On top of a robotic pool cleaner sits a round cap that carries the lifting handle and surrounds the controls; it drops into a 116 mm well and is screwed from below at (±42, −25) and (±22.6, 22.6) mm, measured from the centre of its seat. The handle is a half ring, 75.2 mm inside and 111 mm outside, that folds flat toward +y and turns on two 3 × 30 mm pins along x at y = −4, 8.1 mm above the seat, where it must lift 150 N. Through the cap come a 15.2 mm button at the centre, its top 20.8 mm up, two 3.2 mm sensor heads at (±3.1, −23.8), 20.1 mm up, and the plug for a 5.5 mm charging socket at (0, −37.3) under a soft cover of 54.6 × 12.4 mm, whose tether snaps into a 3 mm hole at (20, −37.3); 50,000 a year, in sun and pool water. Under the cap a sealed housing, 49 mm wide, rises through the well's floor from y = −47 to 18. It stands 15.1 mm above the seat, with two 4.8 mm bosses at (±15.5, 0) that reach 18.1 mm and a 4.2 mm post under each sensor head that reaches 18.6 mm; beyond y = −28.6, under the socket's cover, it is 8.2 mm high and the socket's nut reaches 10.2 mm.

Each side of the handle puts 75 N on its pin, so the pins decide the structure. Each is pressed into 2.95 mm holes in two ribs, about 2.9 mm thick at the pin and centred 28 and 32.9 mm from the middle; it goes through the outer rib and the trough's wall, which are one and together 4.4 mm thick there, and 1.9 mm into the inner rib. The hole in the outer wall is 3.1 mm, so that wall supports the pin without gripping it. Two stepped pins in the mould slide out to form these holes.

The cap is ASA, injection moulded, with a 2.3 mm crown. A half-round trough takes the folded handle, which rests on a small pad, and a spherical hollow of 16 mm radius lets a finger under it. The button has 0.4 mm of room all round in a shallow dish. The sensors stand in an open slot of 14 × 7.4 mm, so water drains past them. A nail scoop at one end frees the socket's cover. The screw holes are blind, so none shows on top, and the gate's scar lies on a flat sunk 0.4 mm behind the handle.

CAD program (CadQuery, mm):

```python
"""Cap. Heights count from the pool's floor: the centre of the cap's seat is at (0, 0, 152.4)."""

from math import radians, sqrt, tan
import cadquery as cq

DRAFT = 1.0
BORE_DRAFT = 0.7
GATE_SUNK = 0.4  # a flat keeps a gate's scar off the bore that its piece sits in
BOSS_D = 6.4
PILOT_D = 2.3
WELL_Z = 152.4
TOP_Z, CAP_BALL, CAP_R, CAP_T = 174.7, 155, 57.7, 2.3
DISH_R = 13.5
DISH_DEPTH = 2.6
DISH_BLEND = 12
BUTTON_D = 15.2
SENSOR_Y = -23.8
SENSOR_L = 14
SENSOR_W = 7.4
SENSOR_Z = 171
PORT_Y, PORT_L, PORT_W, PORT_Z, NAIL_R, NAIL_X, ANCHOR_X, ANCHOR_D = -37.3, 54.6, 12.4, 164.6, 10, -29, 20, 3
TROUGH_IN, TROUGH_OUT, TROUGH_Z, TROUGH_END_IN, TROUGH_END_OUT = 35.9, 55.8, 154.4, -14.25, -8.05
FINGER_R, FINGER_AT = 16, (0, 37, 178)
CAP_SCREWS = [(sx * x, y) for x, y in ((42, -25), (22.6, 22.6)) for sx in (1, -1)]
HANDLE_IN = 37.6
HANDLE_Z = 156
PIVOT_Y = -4
PIVOT_Z = 160.5
PIVOT_D = 3
PIVOT_X = 27.5
PIVOT_RIBS, PIVOT_RIB_T, PIVOT_SEAT_D = (28, 32.9), 3.2, 2.95  # each pin is pressed through the outer rib and 1.9 into the inner one, and the well's wall shuts it in
SEAT_PLAY = 0.1


def outline(length, width, radius, z):
    """A slot, rounded rectangle or rectangle at height z."""
    plane = cq.Workplane("XY", origin=(0, 0, z))
    if 2 * radius >= width:
        return plane.slot2D(length, width).val()
    wire = plane.rect(length, width).val()
    return wire.fillet2D(radius, wire.Vertices()) if radius else wire


def pad(spots, length, width, radius, z0, z1, draft=DRAFT):
    """A drafted block, rib or pocket at each spot, length x width at z0."""
    inset = abs(z1 - z0) * tan(radians(draft))
    block = cq.Solid.makeLoft(
        [
            outline(length, width, radius, z0),
            outline(length - 2 * inset, width - 2 * inset, radius and radius - inset, z1),
        ],
        True,
    )
    return cq.Workplane("XY").pushPoints(spots).eachpoint(lambda loc: block.moved(loc))


def post(spots, d, z0, z1, draft=DRAFT):
    """A round boss or cored hole at each spot, d across at z0."""
    height = abs(z1 - z0)
    way = cq.Vector(0, 0, 1 if z1 > z0 else -1)
    cone = cq.Solid.makeCone(d / 2, d / 2 - height * tan(radians(draft)), height, cq.Vector(0, 0, z0), way)
    return cq.Workplane("XY").pushPoints(spots).eachpoint(lambda loc: cone.moved(loc))


def pilot(spots, z0, z1):
    """A cored hole for a thread-forming screw, with its mouth at z0."""
    return post(spots, PILOT_D + 0.1, z0, z1, BORE_DRAFT)


def cap_z(radius, depth=0.0):
    """Height of the cap's crown, or of a ball that much smaller."""
    return TOP_Z - CAP_BALL + sqrt((CAP_BALL - depth) ** 2 - radius ** 2)


def cap_ball(depth):
    """All that lies under the cap's crown by at least this depth."""
    return (
        cq.Workplane("XZ")
        .moveTo(0, cap_z(0, depth))
        .threePointArc((40, cap_z(40, depth)), (CAP_R - 0.8, cap_z(CAP_R - 0.8, depth)))
        .lineTo(CAP_R - 0.8, 140)
        .lineTo(0, 140)
        .close()
        .revolve(360, (0, 0, 0), (0, 1, 0))
    )


def trough_plan(inner, outer, ends, z):
    """Plan of the recess that the handle folds into."""
    return (
        cq.Workplane("XY", origin=(0, 0, z))
        .moveTo(outer, 0)
        .threePointArc((0, outer), (-outer, 0))
        .lineTo(-outer, ends[1])
        .lineTo(-inner, ends[0])
        .lineTo(-inner, 0)
        .threePointArc((0, inner), (inner, 0))
        .lineTo(inner, ends[0])
        .lineTo(outer, ends[1])
        .close()
        .val()
    )


def trough(grown, z0, z1):
    """The recess from z0 down to z1; it narrows on the way."""
    inner, outer, ends = TROUGH_IN - grown, TROUGH_OUT + grown, (TROUGH_END_IN - 1.3 * grown, TROUGH_END_OUT - 0.8 * grown)
    inset = abs(z1 - z0) * tan(radians(BORE_DRAFT))
    slope = (ends[1] - ends[0]) / (outer - inner)
    rise = inset * sqrt(1 + slope ** 2)
    far_ends = (ends[0] + rise + slope * inset, ends[1] + rise - slope * inset)
    return cq.Workplane(
        obj=cq.Solid.makeLoft(
            [trough_plan(inner, outer, ends, z0), trough_plan(inner + inset, outer - inset, far_ends, z1)],
            True,
        )
    )


def finger_ball(radius):
    return cq.Workplane("XY").sphere(radius).rotate((0, 0, 0), (0, 0, 1), 90).translate(FINGER_AT)


def nail_ball(radius):
    return cq.Workplane("XY").sphere(radius).rotate((0, 0, 0), (0, 1, 0), -90).translate(NAIL_AT)


PORT_RECESS, NAIL_AT = [(0, PORT_Y)], (NAIL_X, PORT_Y, PORT_Z + NAIL_R + 0.2)

eye, lining = BUTTON_D / 2 + 0.4, CAP_R - 1.8
section = (
    cq.Sketch()
    .arc((DISH_R, cap_z(DISH_R)), (35, cap_z(35)), (CAP_R, cap_z(CAP_R)))
    .segment((CAP_R, cap_z(CAP_R)), (CAP_R - 0.15, WELL_Z))
    .segment((CAP_R - 0.15, WELL_Z), (lining + 0.15, WELL_Z))
    .segment((lining + 0.15, WELL_Z), (lining, cap_z(lining, CAP_T)))
    .arc((lining, cap_z(lining, CAP_T)), (35, cap_z(35, CAP_T)), (DISH_R, cap_z(DISH_R, CAP_T)))
    .segment((DISH_R, cap_z(DISH_R, CAP_T)), (eye, TOP_Z - DISH_DEPTH - 2))
    .segment((eye, TOP_Z - DISH_DEPTH - 2), (eye, TOP_Z - DISH_DEPTH))
    .segment((eye, TOP_Z - DISH_DEPTH), (DISH_R, cap_z(DISH_R)))
    .assemble()
    .reset()
    .vertices(">Y")
    .fillet(DISH_BLEND)
    .reset()
)
cap = cq.Workplane("XZ").placeSketch(section).revolve(360, (0, 0, 0), (0, 1, 0))

under = (
    trough(2.3, TOP_Z, WELL_Z)
    .union(finger_ball(FINGER_R + CAP_T))
    .union(nail_ball(NAIL_R + 1.8))
    .union(pad(PORT_RECESS, PORT_L + 3.8, PORT_W + 3.8, 9, TOP_Z, PORT_Z - 1.8))
    .union(post(CAP_SCREWS, BOSS_D + 0.6, TOP_Z, WELL_Z))
    .union(pad([(s * x, PIVOT_Y) for s in (1, -1) for x in PIVOT_RIBS], PIVOT_RIB_T, 9, 0, TOP_Z, PIVOT_Z - 4, BORE_DRAFT))
    .union(pad([(s * sum(PIVOT_RIBS) / 2, PIVOT_Y + y) for s in (1, -1) for y in (-3.7, 3.7)], PIVOT_RIBS[1] - PIVOT_RIBS[0], 1.6, 0, TOP_Z, PIVOT_Z - 4, BORE_DRAFT))
    .intersect(cap_ball(1))
)
cap = cap.union(under)

# the gate's flat, behind the handle
gate = cq.Plane(origin=(0, CAP_R - GATE_SUNK, cap_z(CAP_R)), xDir=(1, 0, 0), normal=(0, 1, -tan(radians(BORE_DRAFT))))
cap = cap.cut(cq.Workplane(gate).rect(60, 60).extrude(5))

cap = (
    cap.cut(trough(0.2, TOP_Z - 1, TROUGH_Z))
    .union(pad([(0, TROUGH_OUT - 2)], 8, 4.6, 1, TROUGH_Z - 0.5, HANDLE_Z))  # the folded handle rests here
    .cut(finger_ball(FINGER_R))  # a finger goes in here to lift the handle
    .cut(pad(PORT_RECESS, PORT_L + 0.3, PORT_W + 0.3, 9, TOP_Z, PORT_Z))
    .cut(nail_ball(NAIL_R))  # a nail lifts the port's cover from here
    .cut(cq.Workplane("XY", origin=(0, SENSOR_Y, SENSOR_Z - 3)).slot2D(SENSOR_L, SENSOR_W).extrude(TOP_Z - SENSOR_Z + 3))
    .cut(cq.Workplane("XY", origin=(0, PORT_Y, PORT_Z - 3)).circle(11 / 2).extrude(4))
    .cut(cq.Workplane("XY", origin=(ANCHOR_X, PORT_Y, PORT_Z - 3)).circle(ANCHOR_D / 2).extrude(4))
)
for side in (1, -1):
    seat = cq.Workplane("YZ", origin=(side * PIVOT_X, PIVOT_Y, PIVOT_Z))
    cap = cap.cut(seat.circle(PIVOT_SEAT_D / 2).extrude(side * (HANDLE_IN - PIVOT_X)))
    entry = cq.Workplane("YZ", origin=(side * HANDLE_IN, PIVOT_Y, PIVOT_Z))
    cap = cap.cut(entry.circle((PIVOT_D + SEAT_PLAY) / 2).extrude(side * (CAP_R + 1 - HANDLE_IN)))
for x, y in CAP_SCREWS:
    cap = cap.cut(pilot([(x, y)], WELL_Z, min(cap_z(sqrt(x * x + y * y), CAP_T + 0.5), WELL_Z + 13)))

result = cap
```
